Join the output shaft of an air motor to the long stirring shaft that hangs below it in a portable drum mixer, so that the two run as one and the lower one can be taken off with a hand tool. Both shafts are Ø12.67 mm and their ends meet; from that plane the motor's shaft has a flat 1 mm deep from 0 to 30 mm up and steps out to Ø15 mm at 32 mm, and the stirring shaft has an equal flat from 6 to 30 mm down, on the same side. The stirring shaft has no other bearing and takes 10 N of side force 861.5 mm below the joint, 120 N of upward thrust, and 2.1 N·m at 1,725 rpm or 4.5 N·m stalled, among splashes of water, detergent and solvents; 1,000 a year are wanted.

Since nothing else guides the stirring shaft, the joint has to be rigid; a flexible one would let the shaft swing. I use a plain sleeve turned from 316 bar, which withstands the splashes.

- **Bore:** Ø12.7 mm, reamed right through in one chucking, so both shafts share one axis. Each enters 31.5 mm. The 0.03 mm of play can then tilt the lower shaft in the sleeve by 0.03/31.5 × 830 = 0.8 mm at the impeller, and the sleeve on the motor's shaft by another 0.03/31.5 × 861.5 = 0.8 mm, which makes 1.6 mm in all.
- **Thrust:** the shaft ends butt in the middle, so the 120 N passes straight from one to the other.
- **Set screws:** two M6 holes per shaft, 11.5 and 25.5 mm from the middle, land on the flats. Stalled torque is 4.5/0.0063 = 710 N at the shaft's surface, shared by two screws. All four lie in one row, so they press both shafts against the same side of the bore.
- **Outside:** at Ø30 mm the wall hides an 8 mm headless screw, and nothing sticks out to catch a hand or sleeve.

CAD program (build123d, mm):

```python
"""Coupling. Rigid sleeve, reamed 1/2 in through, with two set screws for each shaft."""

from build123d import *

M6 = (6, 1)
SHAFT_D = 12.7
SHAFT_CHAMFER = 0.5
COUPLING_D = 30
COUPLING_L = 63
COUPLING_SCREWS = (-25.5, -11.5, 11.5, 25.5)
UP = (Align.CENTER, Align.CENTER, Align.MIN)

with BuildPart() as coupling:
    Cylinder(COUPLING_D / 2, COUPLING_L)
    chamfer(coupling.edges().filter_by(GeomType.CIRCLE), 1)
    Hole(SHAFT_D / 2)
    chamfer(coupling.edges(Select.LAST).filter_by(GeomType.CIRCLE), SHAFT_CHAMFER)
    with Locations(*[Pos(0, 0, z) * Rot(0, 90, 0) for z in COUPLING_SCREWS]):
        Cylinder(M6[0] / 2, COUPLING_D, align=UP, mode=Mode.SUBTRACT)

result = coupling.part
```
